- A stop above a cardboard parcel's lid, near one end, that keeps the parcel down on its hooks when the drone bounces.
- Fixes under a block 26 mm wide and 8 mm deep, tapped M3 in two places 18 mm apart. Datum: the middle of that screw line, at the block's underside.
- The lid lies 5 mm below the datum. The parcel must be able to rise 2 mm while it is loaded, so nothing may stand lower than 3 mm below the datum.
- The parcel's end wall is 69 mm outward from the screw line; the lid is stiffest near it.
- A frame plate passes 9 mm above the datum, just outside the block.
- Worst load: 20 N upward from the lid.
- 20 a year, outdoors in dry weather.

With 5 mm down to the lid and 2 mm to be left free, a flat plate 3 mm thick uses all the height there is. The screws are therefore countersunk, so that no head can dent the lid.

The tab is 48 mm wide and 44 mm long. It reaches 38 mm outward from the screws, under the frame plate, so it meets the lid closer to the parcel's end wall. Its front corners have a 20 mm radius and don't dig into cardboard.

It has a D-shaped slot, 26 x 15 mm. Beside the slot 22 mm of width remains, and that is the weakest section: 20 N at the tip, 31 mm away, gives 20 x 31 / 33 mm³ = 19 MPa. Phenolic laminate carries that easily. Drilling, countersinking and routing are done in one set-up.

CAD program (build123d, mm):

```python
"""Lid tab. Keeps the parcel down on its hooks. Countersunk for ISO 10642 M3.

Drawn upside down: z = 0 lies against the block and +Z points down to the lid. +Y points outward; the brief's datum is at (0, 6, 0).
"""

from build123d import *

M3_CLEAR = 3.2
M3_SINK = 6.8
CORNER = 1.6  # least inside radius of routed and milled outlines
BLOCK_T = 8
BLOCK_WIDE = 18
TAB_W, TAB_L, TAB_T, TAB_R, TAB_SLOT_W, TAB_SLOT_L, TAB_BAR, TAB_BACK = 48, 44, 3, 20, 26, 15, 13, 10

with BuildPart() as tab:
    with BuildSketch() as outline:
        Rectangle(TAB_W, TAB_L, align=(Align.CENTER, Align.MIN))
        fillet(outline.vertices().group_by(Axis.Y)[-1], TAB_R)
    extrude(amount=TAB_T)
    with BuildSketch() as slot:
        with Locations((0, TAB_BAR)):
            Rectangle(TAB_SLOT_W, TAB_SLOT_L, align=(Align.CENTER, Align.MIN))
        fillet(slot.vertices().group_by(Axis.Y)[-1], 9)
        fillet(slot.vertices().group_by(Axis.Y)[0], CORNER)
    extrude(amount=TAB_T, mode=Mode.SUBTRACT)
    with Locations((0, TAB_BACK - BLOCK_T / 2, TAB_T)):
        with GridLocations(BLOCK_WIDE, 0, 2, 1):
            CounterSinkHole(M3_CLEAR / 2, M3_SINK / 2, counter_sink_angle=90)

result = tab.part
```
